- Job: the front cross member under a therapy chair's seat. It carries the seat and receives a plug-in leg frame at each end.
- Datum: middle of the member, x along it.
- Above: two seat bearers, 30 mm wide, at x = ±115, their undersides 15 mm above the axis. Each presses down with up to 1.45 kN.
- Ends: round leg stubs, 25 mm outside, enter to x = ±60. The legs stand at x = ±220, and their inner faces are at ±206.
- Each stub has a 7 mm cross hole, fore and aft, at x = ±80. A 6 mm pull pin must pass through it.
- Below: M5 screws for two rubber buffers at x = ±50 and for a chain eye at x = 0.
- Legs are pulled out by hand for transport. Indoor use.
- 500 a year.

The bearers sit 105 mm inside the legs, so the member sees 1.45 kN x 105 mm = 152 N m between them. Round S235 tube, 30 mm outside, meets the bearers' undersides, welds easily and is only sawn and drilled.

The wall is 2 mm. Its 26 mm bore leaves the stubs 1 mm of play, enough to plug in by hand without much wobble. At the lower screw holes the stress is about 170 MPa; a 1.5 mm wall would reach about 210, too near the 235 yield.

At 404 mm long, each end stops 4 mm short of the leg. The pin holes are 6.2 mm and run fore and aft, near the neutral axis. M5 would find only two and a half threads in the wall, so the three holes below are 7 mm, for blind rivet nuts. They pierce the lower wall only.

The part in FreeCAD (millimetres):

```python
"""Front cross tube."""

import FreeCAD as App
import Part
from FreeCAD import Vector

LEG_PIN_X, LEG_PIN_D = 80, 6
BUFFER_X = 50
RIVET_NUT_HOLE = {4: 6, 5: 7}
CROSS_D = 30
CROSS_LENGTH = 404
CROSS_WALLS = (2, 1.5)  # the front tube locates the leg frames; the rear one's play takes up the scatter of both weldments
X = Vector(1, 0, 0)
Y = Vector(0, 1, 0)
Z = Vector(0, 0, 1)


def bore(piece, d, point, along, depth):
    """Cuts a round hole from point into the piece that is being built."""
    return piece.cut(Part.makeCylinder(d / 2, depth, point, along))


def cross_bore(piece, d, point, along, length=200):
    return bore(piece, d, point - along * (length / 2), along, length)


def round_tube(d, wall, start, end, along):
    outer = Part.makeCylinder(d / 2, end - start, along * start, along)
    inner = Part.makeCylinder(d / 2 - wall, end - start, along * start, along)
    return outer.cut(inner)


def make_cross_tube(wall=CROSS_WALLS[1]):
    return round_tube(CROSS_D, wall, -CROSS_LENGTH / 2, CROSS_LENGTH / 2, X)


tube = make_cross_tube(CROSS_WALLS[0])
for side in (-1, 1):
    tube = cross_bore(tube, LEG_PIN_D + 0.2, Vector(side * LEG_PIN_X, 0, 0), Y)
for x in (-BUFFER_X, 0, BUFFER_X):
    tube = bore(tube, RIVET_NUT_HOLE[5], Vector(x, 0, 0), -Z, CROSS_D)

result = tube
Part.show(result)
```
